Two of a toy quadcopter's four rotors turn anticlockwise seen from above, and this is their propeller: 0.36 N of lift at 4,600 rpm in hover, 0.58 N at 5,900 rpm, for at most 6.6 mN·m. From the adapter's shoulder, a spigot rises 16.7 mm and tapers from 4.1 to 3.75 mm, with a flat about 1.3 mm off the axis over its top 4.5 mm. A 1.1 mm pilot hole crosses it square to the flat, 14.8 mm up, for a 1.4 x 7 mm screw. A guard stands at 76 mm radius, and its spokes rise to 8 mm above the shoulder at 69 mm. The motor hood, under the blades 9 to 23 mm from the axis, rises to 3.3 mm above the shoulder and bears two dots to show the hand. Blades will hit things and must not shatter; 200,000 a year.

Blades that hit furniture should bend, so the propeller is injection moulded in PP. Two blades reach 68.5 mm, 7.5 mm inside the guard. Their chord falls from 20 mm near the root to 13 mm near the tip, and their pitch from 26° to 9°, because the tip moves faster. At full thrust each blade bends its root with 0.29 N x 44 mm = 13 N·mm, about 6 MPa.

The long hub follows the spigot with 0.06 mm play. Its flat takes the torque, and one cross screw keeps it on. The hub thickens to 8.6 mm round that screw, and a slide in the mould forms the hole.

The screw's head is off centre, so both blades stand 0.15 mm to the other side to balance it. Two raised dots on each blade match the hood.

CAD program (build123d, mm):

```python
"""Propeller CCW. The rotor's axis is z, and the adapter's shoulder lies at z = 15.2."""

import math
from functools import cache
from build123d import *

DRAFT = 1.0
SMALL_HEAD_D = 2.7
SMALL_CLEAR_D = 1.6
LEAD_IN = 0.3
HAND_DOT_D = 1.4
HAND_DOT_PITCH = 2.4
BLADE_ROWS = [(2.5, 3.3, 32.4, -3.0, 30, 1.5), (8, 3.7, 32.5, -6.4, 28, 1.25), (16.4, 3.9, 32.5, -14.4, 23.6, 1.05),
              (32, 3.9, 32.5, -12.9, 25.9, 0.95), (50, 3.8, 32.6, -10.8, 28.5, 0.9), (66.5, 3.6, 32.7, -8.9, 30.8, 0.85), (68, 2.6, 32.8, -8, 31.2, 0.8)]
BLADE_CORNER = 2  # the row at the trailing edge's corner
BLADE_CAMBER = 0.065
AEROFOIL = [(0.02, 0.4), (0.1, 0.8), (0.3, 1), (0.6, 0.96), (0.86, 0.82)]  # share of the chord behind the round nose, and of the thickness there
BLADE_EDGE = 0.3  # the trailing edge
BLADE_SHIFT = 0.15  # both blades stand this far away from the cross screw's head, and so balance it
BLADE_DOT = (9, 2, 33.1)  # x, y and top of a blade's first dot
HUB_Z, HUB_TOP, HUB_D = 15.2, 33.3, 5.8
HEAD_Z, HEAD_D, HEAD_BORE_D = 28.2, 8.6, 4.4
SPIGOT_D, SPIGOT_TIP_D, SPIGOT_TOP = 4.1, 3.75, 31.9
SPIGOT_FLAT, SPIGOT_FLAT_Z, SPIGOT_PLAY = 1.3, 27.4, 0.06
CROSS_SCREW_Z, CROSS_SCREW_SEAT = 30, 3.9
CROSS_HOLE_END = -3.4


def lean(height, angle=DRAFT):
    """What a drafted face gains over that height."""
    return abs(height) * math.tan(math.radians(angle))


def turned(profile, at=(0, 0)):
    """The solid of revolution of a closed (radius, z) profile, about an upright axis."""
    with BuildPart() as solid:
        with BuildSketch(Plane.XZ):
            Polygon(*profile, align=None)
        revolve(axis=Axis.Z)
    return solid.part.moved(Pos(*at))


def post(d, root, tip, at=(0, 0), draft=DRAFT, chamfered=0.0):
    """A drafted round post from z = root to z = tip, where it is d across."""
    back = math.copysign(chamfered, root - tip)
    end = [(d / 2, tip + back), (d / 2 - chamfered, tip)] if chamfered else [(d / 2, tip)]
    return turned([(0, root), (d / 2 + lean(tip - root, draft), root), *end, (0, tip)], at)


def bore(d, mouth, end, at=(0, 0), lead=LEAD_IN, draft=0.0):
    """The room of a cored hole with a lead-in at its mouth, d across at half its depth."""
    more = lean(end - mouth, draft) / 2
    return turned([(0, mouth), (d / 2 + more + lead, mouth), (d / 2 + more, mouth + math.copysign(lead, end - mouth)), (d / 2 - more, end), (0, end)], at)


def block(x, y, root, tip, draft=DRAFT, corner=0.0):
    """A drafted block from z = root to z = tip, where it spans x and y (each from, to)."""
    more = lean(tip - root, draft)
    size = abs(x[1] - x[0]) + 2 * more, abs(y[1] - y[0]) + 2 * more
    with BuildPart() as solid:
        with BuildSketch(Plane((sum(x) / 2, sum(y) / 2, root), x_dir=(1, 0, 0), z_dir=(0, 0, tip - root))):
            RectangleRounded(*size, corner + more) if corner else Rectangle(*size)
        extrude(amount=abs(tip - root), taper=draft)
    return solid.part


def hand_dots(hand, x, y, root, top):
    return [post(HAND_DOT_D, root, top, (x + k * HAND_DOT_PITCH, y), 3) for k in range(2 if hand > 0 else 1)]


def spigot(play):
    """The adapter's taper with its driving flat; with play, the propeller's bore."""
    with BuildPart() as solid:
        add(turned([(0, HUB_Z), (SPIGOT_D / 2 + play, HUB_Z), (SPIGOT_TIP_D / 2 + play, SPIGOT_TOP), (0, SPIGOT_TOP)]))
        add(block((-3, 3), (SPIGOT_FLAT + play + lean(SPIGOT_TOP - SPIGOT_FLAT_Z), 3), SPIGOT_TOP + 1, SPIGOT_FLAT_Z + 3 * play), mode=Mode.SUBTRACT)
    return solid.part


def cross_hole(d, start, end):
    """A hole along y at the height of the propeller's screw."""
    return post(d, end, start, draft=0).moved(Location((0, 0, CROSS_SCREW_Z), (-90, 0, 0)))


def camber(row, share, off=0.0):
    """y and z that far above a blade section's middle line, at a share of the chord behind its nose."""
    _, y0, z0, y1, z1, _ = row
    return y0 + (y1 - y0) * share, z0 + (z1 - z0) * share + 4 * share * (1 - share) * BLADE_CAMBER * math.hypot(y0 - y1, z0 - z1) + off


def blade():
    stations = [(share, part / 2) for share, part in AEROFOIL]
    run = [-1, *[-math.sqrt(share) for share, _ in stations[::-1]], 0, *[math.sqrt(share) for share, _ in stations], 1]
    with BuildPart() as solid:
        for row in BLADE_ROWS:
            back, face = ([*[camber(row, share, side * half * row[5]) for share, half in stations], camber(row, 1, side * BLADE_EDGE / 2)] for side in (1, -1))
            with BuildSketch(Plane.YZ.offset(row[0])):
                with BuildLine():
                    add(Edge.make_spline([Vector(p) for p in (*back[::-1], camber(row, 0), *face)], parameters=run))
                    Line(face[-1], back[-1])
                make_face()
        sections = list(solid.pending_faces)
        loft(sections[:BLADE_CORNER + 1])
        loft(sections[BLADE_CORNER:-1])
        loft(sections[-2:])
    return solid.part


def screw_way(end):
    """The room of the propeller's screw: a seat, and a clear hole through the near wall into the far one."""
    return [cross_hole(SMALL_HEAD_D + 0.2, CROSS_SCREW_SEAT, end), cross_hole(SMALL_CLEAR_D, CROSS_HOLE_END, CROSS_SCREW_SEAT)]


def anticlockwise_propeller(hand):
    """With the dots of that hand."""
    x, y, top = BLADE_DOT
    with BuildPart() as marked:
        add([blade(), *hand_dots(hand, x, y, top - 1, top)])
    with BuildPart() as propeller:
        add([marked.part.rotate(Axis.Z, angle).moved(Pos(0, -BLADE_SHIFT)) for angle in (0, 180)])
        add(turned([(0, HUB_Z), (HUB_D / 2, HUB_Z), (HUB_D / 2 + 0.15, HEAD_Z - 0.8), (HEAD_D / 2 - 0.1, HEAD_Z + 0.4), (HEAD_D / 2, CROSS_SCREW_Z), (HEAD_D / 2, HUB_TOP - 0.8),
                    (HEAD_D / 2 - 0.4, HUB_TOP), (0, HUB_TOP)]))
        groove = turned([(2.9, HUB_TOP + 0.1), (3.1, HUB_TOP - 0.25), (3.3, HUB_TOP - 0.25), (3.5, HUB_TOP + 0.1)])
        add([spigot(SPIGOT_PLAY), bore(SPIGOT_D, HUB_Z, HUB_Z + 0.5, lead=0.25), post(HEAD_BORE_D, HUB_TOP + 1, SPIGOT_TOP, draft=3), groove,
             *screw_way(6)], mode=Mode.SUBTRACT)
    return propeller.part


@cache
def make_propeller_ccw():
    return anticlockwise_propeller(1)


result = make_propeller_ccw()
```
